The vertical lifting screw of a glue robot hangs from two angular contact bearings, each 26 mm outside and 8 mm wide, and they need a seat under the head's top plate. From the screw's axis and the top plate's underside: the plate has four 4.5 mm holes at ±17 mm across and ±12 mm deep and a 22 mm opening, and clamps the bearings from above over a 0.3 mm shim placed beneath them; the head's back plate stands 19 mm behind, and the moving ball nut rises to 39 mm below. Thrust reaches 678 N either way, the screw's line must be able to settle sideways before everything is tightened, and 300 a year are wanted.

Bearings and shim stack up to 16.3 mm, so the 26 mm bore is exactly that deep and the top plate closes on the outer rings. Below it a lip 3.7 mm thick remains, with a 22 mm hole for the screw. A downward thrust of 678 N presses on the lip's 151 mm² ring with 4.5 MPa; upward thrust goes straight into the top plate.

The body measures 44 × 34 × 20 mm. It stays 2 mm clear of the back plate and far above the ball nut, and keeps at least 4 mm of wall round the bearings.

Four M4 threads, 12 mm deep, take screws from above. There are no dowels on purpose: the screws have 0.25 mm of play each way in the top plate's holes, and that lets the mount follow the screw's line. Milling 6061 bar and boring from the top gives seat and clamping face in one set-up.

The model, in build123d:

```python
"""Screw mount."""

from build123d import *

FIXED_BEARING = (10, 26, 8)
SHIM = 0.3  # under the bearing pair, chosen at assembly so that the top plate clamps the outer rings
MOUNT, MOUNT_SCREWS = (44, 34, 20), (34, 24)  # the ball screw's fixed end
THREAD = {2.5: 0.45, 3: 0.5, 4: 0.7, 5: 0.8, 6: 1}
LEAD_IN = 0.5
UP = (0, 0, 1)
CUT = Mode.SUBTRACT
HANGING = (Align.CENTER, Align.CENTER, Align.MAX)


def seat(point, up, across=None):
    """The place of a screw's head, of a hole's mouth or of a panel fitting."""
    return Location(Plane(origin=point, x_dir=across, z_dir=up))


def seats(points, up, frame=Location(), across=None):
    return [frame * seat(point, up, across) for point in points]


def half(size):
    return -size / 2, size / 2


def square(across, along, z=0, at=(0, 0)):
    """Four points on a rectangle."""
    return [(at[0] + x, at[1] + y, z) for x in half(across) for y in half(along)]


def drill(points, up, d, depth):
    with Locations(*seats(points, up)):
        Cylinder(d / 2, depth, align=HANGING, mode=CUT)


def tap(points, up, size, depth):
    """A blind thread, with its core hole three pitches deeper."""
    drill(points, up, size, depth)
    drill(points, up, size - THREAD[size], depth + 3 * THREAD[size])


def bore(point, up, d, depth, lead_in=LEAD_IN):
    """A seat or pilot bore with its lead-in."""
    drill([point], up, d, depth)
    with Locations(seat(point, up)):
        Cone(d / 2 - 0.1, d / 2 + lead_in, lead_in + 0.1, align=HANGING, mode=CUT)


with BuildPart() as mount:
    with BuildSketch():
        RectangleRounded(*MOUNT[:2], 3)
    extrude(amount=-MOUNT[2])
    bore((0, 0, 0), UP, FIXED_BEARING[1], 2 * FIXED_BEARING[2] + SHIM)
    drill([(0, 0, 0)], UP, 22, MOUNT[2])
    tap(square(*MOUNT_SCREWS), UP, 4, 12)

result = mount.part
```
